Close the left side of a robot's control cabinet. The opening is 540 mm wide, between posts, and 481 mm high, between the mounting plate below and a rail above. Origin at the middle of its lower edge, seen from outside, x to the right.

- M4 threads in plate and rail at x = ±259, 7 mm behind the outer face.
- A 140 mm fan hangs inside, centred at (−107, 157), with four M4 studs 124.5 mm apart. It needs air, and no finger may reach its blades.
- Two leads, Ø9 and Ø4.5, enter at x = 228, 17 mm above the lower edge, and must be threaded in with their ends on.
- A flush pull of 100 × 42 at (−12, 399).

The panel comes off for service, must not drum, and is touched by hand. 120 a year.

A flat sheet this size would drum with a fan on it. I fold all four edges back by 15 mm to make a shallow tray, which stiffens it, and 1.2 mm DC01 steel is then enough. It is laser-cut, bent and powder coated.

- The tray is 534 mm wide, 3 mm clear of each post. Its lower flange lies on the plate, its upper one just under the rail, and they take the four M4 screws from inside. None shows. It is 480 mm high: at 481 mm, as much as the opening, it would not go in, for the coat adds 0.1 to 0.2 mm. With ±0.5 mm from bending, 480 mm leaves a gap of 0.3 to 1.4 mm, which M4 shim washers, chosen to suit, pack between upper flange and rail at each upper screw.
- Sixteen slots, 4 × 105 mm at 7.5 mm pitch, lie in front of the fan. They open about 67 cm². Slots of 9 mm would stop a 12 mm test finger but not a fingertip, and ISO 13857 asks for 80 mm behind them; the blades of a fan that lies against the sheet can be little more than 1 mm behind the outer face. Behind a 4 mm slot it asks for 2 mm, and a 2 mm spacer on each stud holds the fan that far off the sheet.
- The fan's studs are pressed into Ø4 holes, flush outside. They are 40 mm long: spacer, sheet, fan, inner guard and lock nut take 34.8 mm, so a 35 mm stud would end too near the nut's face for it to lock surely.
- The leads pass a 40 × 44 mm opening that starts 10 mm up, so the lower fold stays whole.
- The pull's opening is 7.6 mm smaller than its rim, which covers the cut edge.

An upright slot, 36 × 5 mm, is cut near the upper right corner. The edges of rim and openings are broken before coating.

The model, in build123d:

```python
"""Side panel."""

import math
from build123d import *

CLEAR = {3: 3.4, 4: 4.5, 5: 5.5, 6: 6.6, 8: 9.0, 10: 11.0, 12: 13.0}
MOUNT_Z = 296
MOUNT_T = 20
CAB_L = 700
CAB_Z = MOUNT_Z + MOUNT_T
POST_TOP = 957
CELL = 40
SIDE_SPAN = CAB_L - 4 * CELL
RAIL_Z = (POST_TOP - CELL / 2, POST_TOP - 2.5 * CELL, POST_TOP - 3.5 * CELL)
PANEL_T, PANEL_DEPTH, PANEL_GAP, PIVOT_IN, PIVOT_EDGE = 1.2, 15, 3, 7, 8
SIDE_OPENING, FRONT_OPENING, REAR_OPENING = (z - CELL / 2 - CAB_Z for z in RAIL_Z[::-1])
PANEL_FIT = 1  # room under the rail for the coat and for bending; shim washers pack it at the upper screws
CUP_LAP = 7.6  # by so much the pull's rim is larger than its opening
VENT = (16, 7.5, 4, 105)  # slots, pitch, width, height; a wider slot would let a fingertip reach the fan's blades
LEFT_VENT = (-107, 157)
PULL, PULL_AT, LEAD_NOTCH = (100, 42), (-12, 399), (228, 40, 44)
PANEL_SLOT_AT = (205, 448)
PANEL_SLOT = (36, 5)
FAN_PITCH = 124.5
FAN_STUDS = [(LEFT_VENT[0] + x * FAN_PITCH / 2, LEFT_VENT[1] + z * FAN_PITCH / 2) for x in (-1, 1) for z in (-1, 1)]
DOWN = (Align.CENTER, Align.CENTER, Align.MAX)
CUT = Mode.SUBTRACT


def outline(points, plane=Plane.XY):
    """A closed sketch through corners (u, v) or (u, v, radius)."""
    ends = []
    for before, corner, after in zip([points[-1], *points], points, [*points[1:], points[0]]):
        here = Vector(corner[:2])
        if len(corner) == 2 or not corner[2]:
            ends.append((here, None, here))
            continue
        a, b = (Vector(before[:2]) - here).normalized(), (Vector(after[:2]) - here).normalized()
        half = math.radians(a.get_angle(b)) / 2
        reach = corner[2] / math.tan(half)
        ends.append((here + a * reach, here + (a + b).normalized() * corner[2] * (1 / math.sin(half) - 1), here + b * reach))
    with BuildSketch(plane) as sketch:
        with BuildLine():
            for (start, middle, end), following in zip(ends, [*ends[1:], ends[0]]):
                if middle is not None:
                    ThreePointArc(start, middle, end)
                if (following[0] - end).length > 1e-6:
                    Line(end, following[0])
        make_face()
    return sketch.sketch


def strip(points, t, radius, plane=Plane.XY):
    """The section of a bent sheet: it lies left of the line through points; a corner (u, v, r) has an inner radius of its own."""
    line = [Vector(p[:2]) for p in points]
    ways = [(b - a).normalized() for a, b in zip(line, line[1:])]
    right, left = [], []
    for p, here, a, b in zip(points, line, [ways[0], *ways], [*ways, ways[-1]]):
        mitre = Vector(-a.Y - b.Y, a.X + b.X) * (t / (1 + a.dot(b)))
        r, turn = p[2] if len(p) == 3 else radius, a.cross(b).Z
        outer, inner = (r + t, r) if turn > 1e-9 else (r, r + t) if turn < -1e-9 else (0, 0)
        right.append((here.X, here.Y, outer))
        left.append((here.X + mitre.X, here.Y + mitre.Y, inner))
    return outline(right + left[::-1], plane)


def hole(d, depth):
    Cylinder(d / 2, depth, align=DOWN, mode=CUT)


def pivot_at(span, side=-1):
    return side * (span / 2 - PANEL_GAP - PIVOT_EDGE), PIVOT_IN


span = SIDE_SPAN
height = SIDE_OPENING - PANEL_FIT
gap = 0
opening = (PULL_AT, PULL)
vent = LEFT_VENT
notch = LEAD_NOTCH
holes = FAN_STUDS
hole_d = 4

half, low, high, corner = span / 2 - PANEL_GAP, gap, height - gap, 2 * PANEL_T + 0.6
with BuildPart() as part:
    extrude(strip([(-half, PANEL_DEPTH), (-half, 0), (half, 0), (half, PANEL_DEPTH)], PANEL_T, PANEL_T, Plane.XY.offset(low + corner)), high - low - 2 * corner)
    extrude(strip([(PANEL_DEPTH, high), (0, high), (0, low), (PANEL_DEPTH, low)], PANEL_T, PANEL_T, Plane.YZ), half - corner, both=True)
    if opening:
        with BuildSketch(Plane.XZ):
            with Locations(opening[0]):
                RectangleRounded(opening[1][0] - CUP_LAP, opening[1][1] - CUP_LAP, 3)
            if vent:
                with Locations(vent), GridLocations(VENT[1], 0, VENT[0], 1):
                    SlotOverall(VENT[3], VENT[2], rotation=90)
            if notch:
                with Locations((notch[0], notch[2] / 2 + 10)):
                    RectangleRounded(*notch[1:], 6)
                with Locations(PANEL_SLOT_AT):
                    SlotOverall(*PANEL_SLOT, rotation=90)
            for place in holes:
                with Locations(place):
                    Circle(hole_d / 2)
        extrude(amount=-PANEL_T, mode=CUT)
    with Locations([(*pivot_at(span, s), z) for s in ((-1,) if gap else (-1, 1)) for z in (low + PANEL_T, high)]):
        hole(5.2 if gap else CLEAR[4], PANEL_T)

result = part.part
```
